We need a seal for the service hatch on top of a welding robot's turret. The hatch faces upward, so dust and spatter settle on it, and a fitter opens it to reach the cables.

Take the middle of the opening as datum. The opening is 130 x 86 mm with 10 mm corners, in a milled iron face. The lid is flat 2 mm aluminium sheet; its edges lie at -82 and +83 mm lengthwise and at ±62 mm across, with 7 mm corners. Six M5 screws hold it, at -74, 0 and +74 lengthwise and ±53 across. The sheet is thin, so don't count on much pressure between the screws. It works at 0 to 45 °C, and 400 are needed a year.

Thin sheet decides the material. Between screws 106 mm apart, a 2 mm lid would lift off solid rubber, while closed-cell foam follows it with little force. I choose 2 mm foam, to be squeezed to about 1.4.

The outline is the lid's own, 165 x 124 mm, so nothing sticks out to catch spatter and no ledge collects dust. The window is the same as the hatch's opening, so no loose edge hangs into the cables. That leaves a frame 17 to 19 mm wide. The screw holes are 5.5 mm, with at least 5 mm of foam round each, enough to keep them from tearing when the lid is lifted off.

It is one closed piece, laser-cut from sheet without a tool. Strips would be cheaper in material, but would leave four joints facing upward.

CAD program (FreeCAD, mm):

```python
"""Hatch gasket. The origin is on the turret's axis of rotation; the middle of the opening lies at x = -79, y = -25."""

import FreeCAD as App
import Part
from FreeCAD import Vector


def oblong(u0, u1, v0, v1, r):
    box = Part.makeBox(u1 - u0, v1 - v0, FOAM, Vector(u0, v0, 0))
    return box.makeFillet(r, [e for e in box.Edges if e.BoundBox.ZLength > FOAM / 2])


def grid(us, vs):
    return [(u, v) for u in us for v in vs]


FOAM = 2
CLEAR = {5: 5.5}

HATCH_WINDOW = oblong(-144, -14, -68, 18, 10)
HATCH_SCREWS = grid((-153, -79, -5), (-78, 28))

plate = oblong(-161, 4, -87, 37, 7)
holes = [Part.makeCylinder(CLEAR[5] / 2, FOAM, Vector(u, v, 0)) for u, v in HATCH_SCREWS]

result = plate.cut([HATCH_WINDOW] + holes)
Part.show(result)
```
